In an emergency anyone must be able to unhook a patient's finger from its drive rods by hand, and this pin is what they pull. It holds a rod, 3.2 mm thick with a 4.2 mm hole, in a soft rubbery fork on the finger. The fork has two cheeks 3 mm thick and 3.6 mm apart, with a 3.9 mm hole in the near cheek and a 3.2 mm hole in the far one. The pin carries 5 N in use and up to 60 N if the finger jams. It must stay put in normal use, not get lost once pulled, and stand up to sweat and wiping. Ten go into each unit, 300 a year.

Stainless 303 turns well and needs no plating against sweat. The whole pin is one turned outline, with no second part to hold it in the fork.

It is 4 mm thick, with a 3.2 mm waist that lies in the far cheek. Beyond the cheek a 4 mm bead holds it, and a short ramp behind the bead lets a pull draw it back through the soft hole. A jam bends the pin between the cheeks' middles, 6.6 mm apart, with 60 × 6.6 / 4 = 99 N mm, or 16 MPa.

The 8 mm head stands 4 mm off the fork, so that finger and thumb get behind it. The pin is 15.8 mm long below the head, and the rod's slot begins 7 mm below it. A pull of about 9 mm thus frees the rod while the near cheek still grips the bead.

That grip alone does not keep the pin from getting lost. The bead is only 0.1 mm wider than the near hole and has left it after 10.6 mm, and a hand that has just snapped it out of the far cheek won't stop within 2 mm. So a groove 1 mm wide and 3 mm across, right under the head, takes a 0.8 mm braided polyester cord. It is knotted tight in the groove and round the strip that joins the two bands of the soft ring on the head's side of the finger, with 40 mm free. The pin is out of the fork after 11.8 mm and then at most about 32 mm from that strip, so the cord does not check the pull.

The model, in OpenSCAD:

```openscad
// Ring pin.

$fn = 96;

PIN_D = 4;
HEAD_D = 8;
HEAD_H = 1.8;
PIN_CHAMFER = 0.4;
RING_CHEEK = 3;
RING_GAP = 3.6;
RING_FORK = RING_GAP + 2 * RING_CHEEK;
WAIST_D = 3.2;
BEAD_RAMP = 0.6;
BEAD_LAND = 0.4;
BEAD_L = 1.6;
PIN_GRIP = 4;
// right under the head, for the cord that ties the pin to the soft ring
GROOVE_D = 3;
GROOVE_W = 1;

// It lies in both cheeks of the fork, and its bead snaps through the far one. The head stands clear, for finger and thumb:
// a pull of 9 mm frees the rod without power, and the near cheek still grips the bead, but lets go of it less than 2 mm further on. A cord in the groove then keeps the pin.
module ring_pin_outline() {
    r = PIN_D / 2;
    waist = WAIST_D / 2;
    c = PIN_CHAMFER;
    neck = -PIN_GRIP - RING_FORK;
    step = neck + RING_CHEEK;
    bead = neck - BEAD_RAMP;

    polygon([
        [0, bead - BEAD_L],
        [waist - c, bead - BEAD_L],
        [r, bead - BEAD_LAND],
        [r, bead],
        [waist, neck],
        [waist, step],
        [r, step],
        [r, -GROOVE_W],
        [GROOVE_D / 2, -GROOVE_W],
        [GROOVE_D / 2, 0],
        [HEAD_D / 2, 0],
        [HEAD_D / 2, HEAD_H - c],
        [HEAD_D / 2 - c, HEAD_H],
        [0, HEAD_H]
    ]);
}

module pin() {
    rotate_extrude()
        ring_pin_outline();
}

pin();
```
